Three planet gears in the last stage of a track drive turn on fixed axles. Please design the axle.

Two parallel plates hold it, 18.5 mm apart. Seen from the gap, the first is 14 mm thick and the second 8 mm, both with 14 mm through holes in line. The gear between them is 16 mm wide, has a 1 mm thrust washer on each side, and runs on a needle bearing for a 16 mm shaft, without an inner ring. Other parts pass close to both plates' outer faces, so the axle mustn't stand proud of them. Posts keep the plates apart.

Peak load is 5.1 kN at mid-gear, with the gear turning at 300 rpm in oil. Six go into each vehicle, and we build 100 vehicles a year.

At 5.1 kN, an axle held at one end only would see 46 N m at its foot, about 170 MPa on 14 mm, and its bending would tilt the gear by some 5 µm across its width, which loads the teeth more at one end. Both plates are there, so I use both. Held at its ends, even with the load taken at a single point, the axle bends by 5.1 × 18.5 / 4 = 24 N m, or 59 MPa at the raceway.

The needles run directly on it. It is therefore turned from 16MnCr5, case-hardened 0.8 mm deep, and ground on the raceway and both feet.

The raceway is just under 16 mm and, with its chamfers, fills the gap of 18.5 mm. Its shoulders stop the axle against the plates. Chamfers of 0.97 mm, the whole step down to the feet, would leave no flat to meet the plates, and only 0.03 mm of raceway under the thrust washers. These two chamfers are therefore 0.3 mm, which leaves a flat 0.67 mm wide at each end and 0.7 mm of raceway under each washer. The feet are 14.03 mm, a press fit. One is 12 mm long and the other 7.5 mm, so they end 2 mm and 0.5 mm below the plates' outer faces.

The part in FreeCAD (millimetres):

```python
"""Slow pin."""

import FreeCAD as App
import Part
from FreeCAD import Vector

EDGE = 0.5  # lead-in of turned edges
SHOULDER_EDGE = 0.3  # chamfer of the raceway's ends, small enough to leave a flat against the plates
GRIP = 0.03  # the feet are this much tight in their holes
GEAR_W = 16
THRUST_T = 1
PIN_D = 16
PIN_FOOT_D = 14
CHEEK_T = 8
CAGE_GAP = 2 * THRUST_T + GEAR_W + 0.5
SLOW_FOOT = 12

foot_r = (PIN_FOOT_D + GRIP) / 2
pin_r = (PIN_D - 0.03) / 2
pin_top = SLOW_FOOT + CAGE_GAP
length = pin_top + CHEEK_T - 0.5

# The half section of a turned piece along z from 0.
outside = [
    (0, 0),
    (foot_r - EDGE, 0),
    (foot_r, EDGE),
    (foot_r, SLOW_FOOT),
    (pin_r - SHOULDER_EDGE, SLOW_FOOT),
    (pin_r, SLOW_FOOT + SHOULDER_EDGE),
    (pin_r, pin_top - SHOULDER_EDGE),
    (pin_r - SHOULDER_EDGE, pin_top),
    (foot_r, pin_top),
    (foot_r, length - EDGE),
    (foot_r - EDGE, length),
    (0, length),
    (0, 0),
]
section = Part.Face(Part.makePolygon([Vector(r, 0, z) for r, z in outside]))

result = section.revolve(Vector(0, 0, 0), Vector(0, 0, 1), 360)
Part.show(result)
```
